This cover closes the front, top and sides of a gait trainer's portal, hiding the upper ends of the lift guides. Measured from the top face and centreline of the portal's 40 mm cross beam, the posts' outer faces are 770 mm apart and the guide brackets reach 247 mm down and, with their screw heads and 2 mm of adjustment, 28 mm forward; the beam carries M5 threaded inserts at −250, 0 and 250 mm, their heads 0.6 mm proud, and a rear cover offers M4 threads in side flanges 777.6 mm apart over their outer faces, 33 mm behind the centreline and 28 and 233 mm down. The lifting carriage rises to 285 mm below the beam's top and a 25 mm finger gap must remain, so the cover has 260 mm at most; it carries no load beyond a knock, should be light, and 100 are needed a year.

The lower edge has a narrow window: below the brackets at 247 mm and above 260 mm. A cover 260 mm high, resting on the insert heads, ends 258 mm below the beam's top.

I cut it from 1.2 mm 5052 aluminium and fold it, which needs no tooling at 100 a year. The sheet weighs about 1 kg, a third of the same cover in steel. Both sides and the top fold back 72 mm, and these returns stiffen the large front face. The top stops short of the side bends, so the corners need no welding.

At 780 mm wide, the sides lie just over the rear cover's flanges. Three 6 mm holes in the top take the M5 screws with room for the inserts' scatter, and two 4.5 mm holes in each side take M4 screws into the flanges.

CAD program (OpenSCAD, mm):

```openscad
// Header. The origin is at mid-width on the front's outer face, at the lower edge: 30 mm ahead of the beam's centreline and 258.2 mm below its top face. y runs to the rear, z up.

$fn = 96;
eps = 0.1;

CLEAR_M4 = 4.5;  // clearance hole
COVER_HOLE = 6;
SHEET = 1.2;
SHEET_R = 1.5;  // inside each bend
HEADER_W = 780;
HEADER_H = 260;
HEADER_D = 72;
HEADER_Y = -30;
HEADER_TOP_XS = [-250, 0, 250];
HEADER_SIDE_Y = 33;
HEADER_SIDE_HS = [25, 230];

side = HEADER_W / 2;
fold = SHEET + SHEET_R;

function arc(centre, r, from, to, steps = $fn / 4) =
    [for (i = [0:steps]) let (a = from + (to - from) * i / steps) centre + r * [cos(a), sin(a)]];

// Front and both sides, seen from above
module front_section() {
    left = [-side + fold, fold];
    right = [side - fold, fold];
    polygon(concat(
        [[-side, HEADER_D]],
        arc(left, fold, 180, 270),
        arc(right, fold, 270, 360),
        [[side, HEADER_D], [side - SHEET, HEADER_D]],
        arc(right, SHEET_R, 360, 270),
        arc(left, SHEET_R, 270, 180),
        [[-side + SHEET, HEADER_D]]
    ));
}

// Front and top, seen from the side
module top_section() {
    bend = [fold, HEADER_H - fold];
    polygon(concat(
        [[0, 0]],
        arc(bend, fold, 180, 90),
        [[HEADER_D, HEADER_H], [HEADER_D, HEADER_H - SHEET]],
        arc(bend, SHEET_R, 90, 180),
        [[SHEET, 0]]
    ));
}

module header() {
    difference() {
        union() {
            linear_extrude(HEADER_H - fold)
                front_section();
            translate([-(side - fold), 0, 0])
                rotate([90, 0, 90])
                    linear_extrude(HEADER_W - 2 * fold)
                        top_section();
        }
        for (x = HEADER_TOP_XS)
            translate([x, -HEADER_Y, HEADER_H - SHEET - eps])
                cylinder(d = COVER_HOLE, h = SHEET + 2 * eps);
        for (h = HEADER_SIDE_HS)
            translate([0, HEADER_SIDE_Y - HEADER_Y, h])
                rotate([0, 90, 0])
                    cylinder(d = CLEAR_M4, h = HEADER_W + 2 * eps, center = true);
    }
}

header();
```
